Inside a high-voltage bushing, a brass collar on the conductor is drawn up hard against a porcelain shoulder. Brass on fired porcelain touches at a few high spots and can crack it. We need a layer between them, 600 a year.

All sizes are about the conductor's axis:

- The conductor is 12.7 in diameter and passes through.
- The collar is 25.4 in diameter, with two flats 19 apart.
- The porcelain's shoulder has a hole of 14. It closes a bore of 30 that has two flats 20 apart, reaching 16 down from the shoulder. These flats keep the collar from turning, so the layer must not use up much of that height.

The clamping force is steady, about 5 kN as an estimate. The place is filled with transformer oil, up to 100 °C, after oven drying. The layer must not foul the oil.

The layer must give a little under high spots, yet carry a steady load in hot oil. Pressboard does both and is at home in transformer oil. At 2 thick it leaves 14 of the 16 mm of flats for the collar.

The outline follows the collar: 25.4 long and 19 wide, which leaves 0.5 at each flat of the porcelain. A rectangle of that size would not go in, because its corners reach 15.9 from the axis and the bore's radius is 15. With corners rounded to 6 they reach 13.6.

The hole is 13, an easy fit on the conductor of 12.7, so the conductor centres the piece. About 260 mm² is left between collar and shoulder, and 5000 / 260 = 19 MPa, which dense board bears.

The part is flat and has one simple outline, so it is cut from sheet on a steel-rule die. That leaves a clean edge, with no char to get into the oil.

The model, in FreeCAD:

```python
"""Stem cushion. Pressboard between the collar and the porcelain."""

import FreeCAD as App
import Part
from FreeCAD import Vector

STEM_COLLAR_D = 25.4
CUSHION_T = 2
STEM_KEY = 19
HV_CAP_BORE = 13
length = STEM_COLLAR_D
width = STEM_KEY
thickness = CUSHION_T
holes = [(0, 0, HV_CAP_BORE)]
corner = 6

piece = Part.makeBox(length, width, thickness, Vector(-length / 2, -width / 2, 0))
upright = [e for e in piece.Edges if e.BoundBox.ZLength > thickness / 2]
piece = piece.makeFillet(corner, upright)
for x, y, diameter in holes:
    piece = piece.cut(Part.makeCylinder(diameter / 2, thickness + 2, Vector(x, y, -1)))

result = piece
Part.show(result)
```
